Thigh structure for a laboratory biped about 300 mm tall. It carries the hip pitch servo and passes the leg's load down to the knee fork.

Positions are from the servo shaft's axis at the bottom of its case: x down the leg, y across, z along the shaft.

- Servo: case from x = -9.75 to 30.75, 20 mm wide; flange underside at z = 24.7; M2 flange screws at x = -13.5 and 34.5, y = ±5. Tapped spacers, screwed from behind, support it.
- Idler: an M3 clinch nut with a 4.2 mm shank on the axis, seated on a face at z = -0.3.
- Hip fork: one cheek passes at z = -4.9, and 1 mm closer to the servo while it is being fitted; its web passes 20 mm from the axis.
- Knee fork: flat face at x = 44; M2.5 screws at y = ±5, z = 12.8; 2 mm dowels at (y, z) = (5.5, 7.3) and (-5.5, 18.3).
- Landing: 20 N up the leg, acting at z = -28.
- Dry indoor use; 4 needed a year.

One plate behind the servo would leave the knee fork hanging from a single edge. I fold a J instead: a long leg behind the case, a web on the knee fork, and a short leg that comes up under the servo's lower flange. Servo and bracket then close a box.

It is laser-cut from 2 mm 5052-H32 and folded twice, which suits four a year. The landing acts 41 mm from the web screws, so the web sees about 0.82 N m. Even if one side took all of it, 14.6 mm of net width gives 84 MPa, well below yield.

The screws behind the spacers are countersunk, because the fork's cheek passes only 1.6 mm behind the plate while it is being fitted, and an M2 pan head is as high as that. The plate ends 17 mm above the axis with 4 mm corner radii. Its corners sweep 18.3 mm and clear the fork's web by 1.7 mm.

The servo holes are drilled through both legs after folding, so they line up. The dowel holes are reamed with the knee fork bolted on, at 1.98 mm for a press fit.

The part in build123d (millimetres):

```python
"""Thigh bracket. A J: the long leg lies behind the servo, the web on the knee fork, the short leg under the servo's lower flange."""

import math
from typing import NamedTuple
from build123d import *

THIGH = 65.0  # hip pitch to knee
THIN = 1.5  # forks and feet
THICK = 2.0  # pelvis frame, thigh bracket and shank plate
STRIP = 20.0  # width of forks, thigh and shank
CORNER = 1.0  # on cut corners that a hand meets
FINE_HOLE, CLEAR_HOLE = 2.2, 2.7  # for M2 and M2.5
M2 = 2.0
M25 = 2.5
SUNK = {M2: (2.4, 4.5), M25: (3.0, 5.6)}  # hole and countersink for ISO 10642, flush under the forks and over the servos
SERVO_FAR = 30.75
FLANGE_Z = 24.7
FLANGE_NEAR, FLANGE_FAR, FLANGE_Y = -13.5, 34.5, 5.0  # the standard 48 x 10 pattern
FLANGE_HOLES = [(x, y) for x in (FLANGE_NEAR, FLANGE_FAR) for y in (-FLANGE_Y, FLANGE_Y)]
SERVO_GAP = 0.3  # between the case's bottom and the plate behind it
HUB_HOLE = 9.0
HORN_Z = 37.0
HORN_T = 2.5
HORN_TOP = HORN_Z + HORN_T
DISC_SCREWS = (-10.5, 10.5)
BEARING_WIDTH = 4.0
BEARING_FLANGE_T = 0.9
LEAD_IN = 0.3
PIVOT_D, PIVOT_LENGTH = 4.2, 3.0  # self-clinching M3 standoff in the plate, which bears on the inner ring alone
IDLER_STACK = PIVOT_LENGTH + BEARING_WIDTH - BEARING_FLANGE_T  # the plate's inner face to the cheek's outer face
PLATE_Z = -SERVO_GAP - THICK  # the plate's outer face
IDLER_Z = -SERVO_GAP - IDLER_STACK


class Fork(NamedTuple):
    """A U of thin sheet in its joint's frame, with the web toward +x."""

    web: float  # axis to the web's outer face
    reach: float  # axis to the cheeks' ends
    back: float  # outer face of the idler cheek
    front: float  # outer face of the horn cheek
    width: float
    end_radius: float
    centre_hole: float  # in the horn cheek
    horn_screws: tuple
    web_holes: tuple  # (y, z)
    dowels: tuple  # (y, z)
    dowel_hole: float


CROSS = 5.5  # screws that join two forks web to web, from the leg's middle
KNEE_OUT, KNEE_SCREWS = 4.5, (-5.0, 5.0)  # out and y of the screws from thigh bracket to knee fork
DOWEL_TIGHT, DOWEL_FREE = 1.98, 2.02  # pressed in the upper web, sliding in the lower
HIP_PITCH_MID = (IDLER_Z + HORN_TOP + THIN) / 2
SHANK_MID = (IDLER_Z + HORN_Z) / 2


def diagonal(mid, hand):
    return (CROSS, mid + hand * CROSS), (-CROSS, mid - hand * CROSS)


KNEE_FORK = Fork(21.0, 17.0, IDLER_Z, HORN_Z, STRIP, CORNER, HUB_HOLE, DISC_SCREWS,
                 tuple((y, SHANK_MID + KNEE_OUT) for y in KNEE_SCREWS), diagonal(SHANK_MID + KNEE_OUT, 1), DOWEL_FREE)
PLATE_HEAD, PLATE_RADIUS = 17.0, 4.0  # above the upper axis
THIGH_WEB = THIGH - KNEE_FORK.web  # hip pitch axis to the bracket's underside
THIGH_LIP = SERVO_FAR + 0.5  # hip pitch axis to the end of the short leg
THIGH_SCREWS, THIGH_DOWELS = [(y, HIP_PITCH_MID - KNEE_OUT) for y in KNEE_SCREWS], diagonal(HIP_PITCH_MID - KNEE_OUT, -1)


def patch(x0, x1, y0, y1, radius=0.0):
    """A rectangle by its edges."""
    with BuildSketch(mode=Mode.PRIVATE) as sketch:
        with Locations(((x0 + x1) / 2, (y0 + y1) / 2)):
            Rectangle(abs(x1 - x0), abs(y1 - y0))
        if radius:
            fillet(sketch.vertices(), radius)
    return sketch.sketch


def bent(path, thickness):
    """The section of a sheet whose middle runs along path, with square-cut ends and an inside radius of one thickness."""
    points = [Vector(*p) for p in path]
    ways = [(b - a).normalized() for a, b in zip(points, points[1:])]
    lefts = [Vector(-w.Y, w.X) * (thickness / 2) for w in ways]
    mitres = [lefts[0], *((a + b) / (1 + v.dot(w)) for a, b, v, w in zip(lefts, lefts[1:], ways, ways[1:])), lefts[-1]]
    with BuildSketch(mode=Mode.PRIVATE) as section:
        with BuildLine():
            Polyline(*(p - m for p, m in zip(points, mitres)), *[p + m for p, m in zip(points, mitres)][::-1], close=True)
        make_face()
        for point, mitre, before, after in zip(points[1:], mitres[1:], ways, ways[1:]):
            inward = mitre if before.cross(after).Z > 0 else -mitre
            fillet(section.vertices().sort_by_distance(point - inward)[0], 2 * thickness)
            fillet(section.vertices().sort_by_distance(point + inward)[0], thickness)
    return section.sketch


def tongue(start, end, width, radius):
    """The outline of a strip along x, square at start and with rounded corners at end."""
    way = math.copysign(1, end - start)
    with BuildSketch(mode=Mode.PRIVATE) as outline:
        if radius == width / 2:
            add(patch(start, end - way * radius, -radius, radius))
            with Locations((end - way * radius, 0)):
                Circle(radius)
        else:
            add(patch(start, end, -width / 2, width / 2))
            fillet(outline.vertices().group_by(Axis.X)[-1 if way > 0 else 0], radius)
    return outline.sketch


def holes(plane, places, diameter, depth):
    """Holes in the part that is being built, from a plane along its normal."""
    with BuildSketch(plane, mode=Mode.PRIVATE) as circles:
        with Locations(*places):
            Circle(diameter / 2)
    extrude(circles.sketch, amount=depth, dir=plane.z_dir, mode=Mode.SUBTRACT)


def sunk_holes(frames, size):
    """Countersunk holes through thick sheet in the part that is being built, each under a frame on its face."""
    with Locations(*frames):
        CounterSinkHole(*(d / 2 for d in SUNK[size]), depth=THICK, counter_sink_angle=90)


def dowel_holes(web, places, diameter, thickness):
    """Reamed holes with a lead-in through a web of the part that is being built, whose outer face is at x = web."""
    with Locations(*[Pos(web, y, z) * Rot(Y=90) for y, z in places]):
        CounterSinkHole(diameter / 2, diameter / 2 + LEAD_IN, depth=thickness, counter_sink_angle=90)


half = THICK / 2
with BuildPart() as part:
    path = [(-PLATE_HEAD, PLATE_Z + half), (THIGH_WEB - half, PLATE_Z + half), (THIGH_WEB - half, FLANGE_Z - half), (THIGH_LIP, FLANGE_Z - half)]
    extrude(Plane.XZ * bent(path, THICK), amount=STRIP / 2, both=True)
    extrude(Plane.XY.offset(PLATE_Z) * tongue(THIGH_WEB, -PLATE_HEAD, STRIP, PLATE_RADIUS), amount=FLANGE_Z - PLATE_Z, dir=(0, 0, 1), mode=Mode.INTERSECT)
    sunk_holes([Pos(x, y, PLATE_Z) * Rot(X=180) for x, y in FLANGE_HOLES], M2)
    holes(Plane.XY.offset(PLATE_Z), [(0, 0)], PIVOT_D, THICK)
    holes(Plane.XY.offset(FLANGE_Z), FLANGE_HOLES[2:], FINE_HOLE, -THICK)
    holes(Plane.YZ.offset(THIGH_WEB), THIGH_SCREWS, CLEAR_HOLE, -THICK)
    dowel_holes(THIGH_WEB, THIGH_DOWELS, DOWEL_TIGHT, THICK)

result = part.part
```
